- Fixed hub that carries the drive wheel's axle on the side of a gear case; 40 a year.
- Datum: the case's outer face; distances outboard unless stated.
- Case: 90 mm bore through a 20 mm wall, six M10 threads on a 112 mm circle.
- Two taper roller bearings 35 x 72 x 18.25 mm, back to back, cups 15 mm wide. The backs of their cones lie 66 mm outboard and 5 mm inboard.
- A shaft seal 45 x 72 x 8 mm closes the outer end. The case is packed with grease.
- The axle's flange begins 78 mm outboard. The wheel turns round the hub with a 180 mm bore.
- Load: 5.5 kN radially, 57 mm outboard.

Both bearings have to share one axis, so one turned piece of C45 holds both cups, and their seats are ground in one holding. The seats are 71.975 mm, a press fit for the 72 mm cups. Between them a 64 mm land, 34.5 mm long, takes the thrust of both.

The outer seat runs on to the hub's end, so the seal presses into the same bore. The end lies 75 mm outboard, 3 mm short of the turning flange.

A 90 mm barrel leaves 9 mm round the cups. At its root, 45 mm from the load, it sees 5.5 kN x 45 mm = 250 N m, only about 6 MPa. A 136 mm flange, 12 mm thick, takes the six screws, whose heads stay 26 mm clear of the wheel's bore. An 89.97 mm spigot, 10 mm long, centres the hub in the case.

CAD program (CadQuery, mm):

```python
"""Bearing hub. z = 0 is the case's outer face; outboard is -z."""

import cadquery as cq

HUB_D = 90
HUB_PCD = 112
HUB_FIT = 0.025
CLEAR = {3: 3.4, 4: 4.5, 5: 5.5, 6: 6.6, 8: 9, 10: 11, 12: 13.5, 16: 17.5}

AXLE_SHOULDER = -66
AXLE_GEAR = 5
TAPER_35 = (35, 72, 18.25, 17, 15)

seat = TAPER_35[1] - HUB_FIT

# The half section (radius, z); outer corners get a lead-in chamfer.
edge = 1
body_r, flange_r, spigot_r = HUB_D / 2, 136 / 2, (HUB_D - 0.03) / 2
seat_r, bore_r = seat / 2, 64 / 2
outer_seat_z = AXLE_SHOULDER + TAPER_35[2]
inner_seat_z = AXLE_GEAR - TAPER_35[2]

outside = [
    (body_r - edge, -75),
    (body_r, -75 + edge),
    (body_r, -12),
    (flange_r - edge, -12),
    (flange_r, -12 + edge),
    (flange_r, -edge),
    (flange_r - edge, 0),
    (spigot_r, 0),
    (spigot_r, 10 - edge),
    (spigot_r - edge, 10),
]
inside = [
    (seat_r + edge, 10),
    (seat_r, 10 - edge),
    (seat_r, inner_seat_z),
    (bore_r + edge, inner_seat_z),
    (bore_r, inner_seat_z - edge),
    (bore_r, outer_seat_z + edge),
    (bore_r + edge, outer_seat_z),
    (seat_r, outer_seat_z),
    (seat_r, -75 + edge),
    (seat_r + edge, -75),
]

hub = cq.Workplane("XZ").polyline(outside + inside).close().revolve(360, (0, 0), (0, 1))

bolt_holes = (
    cq.Workplane("XY", origin=(0, 0, -12))
    .polarArray(HUB_PCD / 2, 30, 360, 6)
    .circle(CLEAR[10] / 2)
    .extrude(12)
)

result = hub.cut(bolt_holes)
```
